- A decorative strip with a woven look, for the recess in the right side of a gym robot's tower. Three keys and the emergency stop come through it.
- Coordinates in mm: height up the tower, then depth behind the glass.
- Flat recess floor: corners (440, 28), (1127, 27), (1134, 31), (1129, 39), (500, 85), rounded 3. A speaker cover's pocket cuts off its lower end along the line from (442, 13) to (530, 107).
- Keys: 10 mm across, at heights 966, 990 and 1014, depth 39. They slide in 10.6 mm holes in the floor. They must never bind.
- Stop button: 32 mm hole in the floor at (690, 50), mushroom head 30 mm across, its underside 5.5 mm above the floor. Pressed, the head goes in 4 mm.
- Sweat and cleaning spray reach it.
- Yearly need: 500.

A long, flat strip with a fine surface pattern needs no mould at 500 a year. I rout it from phenolic laminate, which stays flat and stands cleaning.

It is 1.5 mm thick. That is 4 mm below the stop button's head at rest, but level with its underside when it is pressed, so the hole must stay wider than the head: at 32 mm it leaves 1 mm all round. The weave is a relief 0.3 mm deep: 3 mm grooves at 45 degrees, crossed by seven lengthwise grooves at 8 mm pitch. At least 1.2 mm of laminate remains under them.

Along the front edge the outline keeps 0.6 mm from the recess. At the lower end it stops 4 to 7 mm short of the speaker's pocket.

The key holes are 11.2 mm, so a 10 mm key has 0.6 mm all round. It can shift 0.3 mm in the floor's hole, so it can't rub if the strip is bonded within 0.3 mm of its place. The recess alone would let the strip lie 0.6 mm off to the front, 1 mm to the rear and 5 mm down toward the speaker, so two plugs centre it while the glue sets: a stepped one, 10.6 and 11.2 mm, in the middle key hole, and across the stop button's hole a bar 31.8 mm long and 6 mm wide, with rounded ends. The bar holds the strip only sideways, because over the 300 mm between the two holes the moulded floor can be some tenths off. The uppermost hole leaves only 1.7 mm to the rear edge. That is the fragile spot until the strip is glued down. The stop button's hole matches the 32 mm hole behind it.

The model, in build123d:

```python
"""Woven insert right.

x points outward from the tower's middle, y up the tower, z to the rear from the glass: the brief's height and depth are y and z.
The strip lies on the recess floor at x = 238.5.
"""

import functools
import math
from build123d import *

GAP = 0.3  # the keys have twice this all round
GLASS_L = 1250
RECESS_X = 238.5
WEAVE_T = 1.5
WEAVE = ((466, 28.6), (1126, 27.6), (1131, 31), (1127, 38), (513, 83))
TWILL = (11, 3, 0.3)  # pitch, width, depth
TOWS = (7, 8, 34)  # the grooves that cross its rows lengthwise: count, pitch, first
STOP_AT = (690, 50)
KEY_AT = (990, 39)
KEY_PITCH = 24
KEY_D = 10


def at(point, way=(0, 0, 1)):
    """The place at a point whose z axis points that way."""
    return Plane(origin=point, z_dir=way).location


def outline(corners, inset=0):
    """A face through corners (x, y, radius), counter-clockwise, drawn in by inset all round."""
    points = [Vector(c[0], c[1]) for c in corners]
    arcs = []
    for k, corner in enumerate(corners):
        a = (points[k] - points[k - 1]).normalized()
        b = (points[(k + 1) % len(points)] - points[k]).normalized()
        turn = math.atan2(a.cross(b).Z, a.dot(b))
        left = Vector(-a.Y - b.Y, a.X + b.X).normalized()
        point = points[k] + left * (inset / math.cos(turn / 2))
        radius = max(corner[2] - inset * math.copysign(1, turn), 0.5) if corner[2:] and corner[2] else 0
        run = radius * math.tan(abs(turn) / 2)
        crest = point + left * math.copysign(radius / math.cos(turn / 2) - radius, turn)
        arcs.append((point - a * run, crest, point + b * run))
    edges = []
    for (start, crest, end), following in zip(arcs, arcs[1:] + arcs[:1]):
        if (end - start).length > 1e-6:
            edges.append(Edge.make_three_point_arc(start, crest, end))
        edges.append(Edge.make_line(end, following[0]))
    return Face(Wire(edges))


def prism(plane, corners, length, inset=0):
    with BuildPart() as solid:
        extrude(plane * outline(corners, inset), amount=length, dir=plane.z_dir)
    return solid.part


def on_side(x, places):
    return [at((x, y, z), (math.copysign(1, x), 0, 0)) for y, z in places]


KEYS = [(KEY_AT[0] + k * KEY_PITCH, KEY_AT[1]) for k in (-1, 0, 1)]


def twill_rows():
    """Where each row of the weave crosses the tower's y axis; the rows run at 45 degrees."""
    return [WEAVE[0][0] - 16 + k * TWILL[0] for k in range(60)]


TOW_LINES = [TOWS[2] + k * TOWS[1] for k in range(TOWS[0])]


@functools.cache
def woven_insert():
    with BuildPart() as strip:
        add(prism(Plane.YZ.offset(RECESS_X), [(*corner, 1.5) for corner in WEAVE], WEAVE_T))
        with BuildSketch(Plane.YZ.offset(RECESS_X + WEAVE_T)):
            with Locations(*[(y + 55, 55) for y in twill_rows()]):
                Rectangle(110, TWILL[1], rotation=45)
            with Locations(*[(0, z) for z in TOW_LINES]):
                Rectangle(2 * GLASS_L, TWILL[1])
        extrude(amount=-TWILL[2], mode=Mode.SUBTRACT)
    return strip.part


with BuildPart() as strip:
    add(woven_insert())
    with Locations(*on_side(RECESS_X, KEYS)):
        Hole(KEY_D / 2 + 2 * GAP, 5)
    with Locations(*on_side(RECESS_X, [STOP_AT])):
        Hole(16, 5)

result = strip.part
```
